A sawn aluminium tube crosses the front of our contest robot at about knee height, and its two open ends can scratch people. Cover them. The tube measures 9.525 x 19.05 mm outside. Taking its end as datum, it runs 5.95 mm inward before it meets the side of an upright, whose front face touches the tube's rear face. So there's less than 6 mm to hold on to all round. Nothing loads the cover except knocks, and it's never taken off. Indoor use, two a year.

With under 6 mm of tube to grip, a press fit would be unreliable, so this is a shallow cup that is glued on. Two pieces a year don't justify a tool, so it is printed in PETG, closed end down and without support.

The pocket is 9.725 x 19.25 mm, which leaves 0.1 mm a side for the glue. It is 5.65 mm deep, so the rim stops 0.3 mm short of the upright and the cup can seat fully on the tube's end.

The walls are 1.5 mm and the end 2 mm thick, since the end takes the knocks. Outside it measures 12.7 x 22.3 x 7.65 mm. The corners are rounded to 1.5 mm and the end's edge has a 0.5 mm chamfer, so nothing sharp is left to touch.

The model, in build123d:

```python
"""Tie cap, closed end down on z = 0. The tube's end, the brief's datum, seats at z = 2, and the upright's side is at z = 7.95."""

from build123d import *

T10 = 9.525
T20 = 19.05
WALL = 1.5  # the cup's side walls, and the radius of its corners
SLIP, PRINT_PLAY = 0.1, 0.3  # glue line; gap from the rim to the upright
TOWER_X = 235
TOWER_GAP = 12
TOWER_HALF = TOWER_GAP / 2 + T20
TIE_HALF = 266
CAP_WALL = 2


def block(x0, x1, y0, y1, z0, z1, mode=Mode.ADD):
    with Locations(((x0 + x1) / 2, (y0 + y1) / 2, (z0 + z1) / 2)):
        Box(abs(x1 - x0), abs(y1 - y0), abs(z1 - z0), mode=mode)


width = T10
height = T20
length = TIE_HALF + CAP_WALL - TOWER_X - TOWER_HALF - PRINT_PLAY

with BuildPart() as part:
    with BuildSketch():
        RectangleRounded(width + 2 * (WALL + SLIP), height + 2 * (WALL + SLIP), WALL)
    extrude(amount=length)
    chamfer(part.edges().group_by(Axis.Z)[0], 0.5)
    block(-width / 2 - SLIP, width / 2 + SLIP, -height / 2 - SLIP, height / 2 + SLIP, CAP_WALL, length, Mode.SUBTRACT)

result = part.part
```
